Four wheels, two guide rollers and a turning hanger meet in this part, the core of a trolley that runs inside a slotted boom. Heights count from the track's surface.

- Wheels: 60 mm, on two 20 mm axles at height 30, 70 mm before and behind the middle. Their inner faces are 40 mm apart. The axles are pressed in and mustn't turn.
- Guide rollers run in the slot below, on upright 12 mm pins 100 mm before and behind the middle. The pins hang from the part's underside at height 6 and end in circlips on top.
- Hanger: its 32 mm neck rises through the middle in two plain bushes, 32 x 36 x 20 mm. Its thrust bearing, 47 mm across, sits at height 54.
- Load: 3.5 kN down on that bearing, swinging up to 17 degrees.
- Rubber buffers, 40 mm across and centred at height 30, meet both ends.
- 150 a year.

The wheels leave 40 mm between them, but the thrust bearing needs 47 mm. So the body is a bar 36 mm wide, with 2 mm of air to each wheel, that swells to a 60 mm boss in the middle. The boss blends in with 12 mm radii before the wheels begin.

Height comes from the bushes: two of 20 mm, spaced apart to resist the swinging load, need 50 mm. Bending is then slight. 1.75 kN at 70 mm makes 123 N m, and beside the 36 mm bore and below the bearing's recess 24 x 48 mm of steel remain: about 13 MPa.

I mill it from S355 flat bar in three set-ups, boring or reaming every seat. A recess of 48 x 2 mm keeps the thrust bearing's lower ring in place, and its 0.5 mm of play all round lets the balls centre it. Chamfers lead in the bushes, axles and pins. The length is 240 mm, so the buffers meet solid ends beyond the roller pins.

CAD program (CadQuery, mm):

```python
"""Trolley body. Its z starts at its underside, 6 mm above the track; AXLE_Z and TROLLEY_Z count from the boom's underside, 6 mm below the track."""

import cadquery as cq

LEAD = 1  # what a lead-in chamfer adds to a hole's diameter
BOOM_WALL = 6
TROLLEY_L, TROLLEY_W, TROLLEY_Z = 240, 36, 12
TROLLEY_H, TROLLEY_BOSS_D, TROLLEY_BLEND = 50, 60, 12
WHEEL_D = 60
WHEEL_X = 70
AXLE_D = 20
ROLLER_X = 100
ROLLER_SHANK_D = 12
THRUST_SEAT_D, THRUST_SEAT = 48, 2
BUSH_OD = 36
AXLE_Z = BOOM_WALL + WHEEL_D / 2

boss = cq.Workplane("XY").circle(TROLLEY_BOSS_D / 2).extrude(TROLLEY_H)

body = (
    cq.Workplane("XY")
    .box(TROLLEY_L, TROLLEY_W, TROLLEY_H, centered=(True, True, False))
    .edges("|Z")
    .fillet(3)
    .union(boss)
    .edges("|Z")
    .filter(lambda e: abs(e.Center().x) < TROLLEY_BOSS_D / 2 and abs(abs(e.Center().y) - TROLLEY_W / 2) < 0.01)
    .fillet(TROLLEY_BLEND)
)

body = (
    body.copyWorkplane(cq.Workplane("XY", origin=(0, 0, TROLLEY_H)))
    .cboreHole(BUSH_OD, THRUST_SEAT_D, THRUST_SEAT)
    .edges("%CIRCLE")
    .filter(lambda e: abs(e.radius() - BUSH_OD / 2) < 0.01)
    .chamfer(LEAD / 2)
)

body = (
    body.copyWorkplane(cq.Workplane("ZX", origin=(0, TROLLEY_W / 2, AXLE_Z - TROLLEY_Z)))
    .pushPoints([(0, side * WHEEL_X) for side in (-1, 1)])
    .cskHole(AXLE_D, AXLE_D + LEAD, 90)
)

body = (
    body.faces("<Z")
    .workplane(origin=(0, 0, 0))
    .pushPoints([(side * ROLLER_X, 0) for side in (-1, 1)])
    .cskHole(ROLLER_SHANK_D, ROLLER_SHANK_D + LEAD, 90)
)

result = body
```
